A robot's linear slide runs on a steel deck, and the open front end of its rails and screw needs a cover against fingers and carton dust. The deck's end face is 290 mm wide and 12 mm thick, with two M4 threads 170 mm apart, 6 mm below the deck's top. Side covers stand flush with that end, their outer faces 293 mm apart. The rails rise 39.5 mm above the deck's top, and a moving plate passes over the end with its underside 52 mm above the deck's top. The cover carries no load beyond knocks and wiping; 50 a year.

With only knocks to bear, a flat sheet is enough. I use 1.5 mm stainless 304, laser cut and polished, which keeps its look when cartons scrape it and has no paint to chip.

The width is 293 mm, so it closes the ends of both side covers. The height is 60 mm: it starts 1 mm below the 12 mm deck, hiding the deck's edge, and ends 47 mm above the deck's top. That covers the rails by 7.5 mm and leaves a 5 mm gap under the moving plate.

The sheet has two 4.5 mm holes, 170 mm apart, for M4 button screws into the deck's end; a blank sheet couldn't be screwed on. They lie 23 mm below the sheet's middle, at x = ±85 and y = -23, which puts them 6 mm below the deck's top, over its threads. The 1 mm corner radii take off the points.

The model, in FreeCAD:

```python
"""Slide end skirt. x runs across the deck, y up and z out of its end; the origin is the middle of the sheet's back face, 17 mm above the deck's top."""

import FreeCAD as App
import Part
from FreeCAD import Vector

COVER_T = 1.5
DECK_HALF = 145
SKIRT_HIGH = 60
DOWN = Vector(0, 0, -1)

wide = 2 * (DECK_HALF + COVER_T)
sheet = Part.makeBox(wide, SKIRT_HIGH, COVER_T, Vector(-wide / 2, -SKIRT_HIGH / 2, 0))
corners = [e for e in sheet.Edges if e.BoundBox.ZLength > COVER_T / 2]
sheet = sheet.makeFillet(1, corners)

for x in (-85, 85):
    sheet = sheet.cut(Part.makeCylinder(4.5 / 2, COVER_T + 0.5, Vector(x, -23, COVER_T), DOWN))  # for M4 button screws into the deck's end

result = sheet
Part.show(result)
```
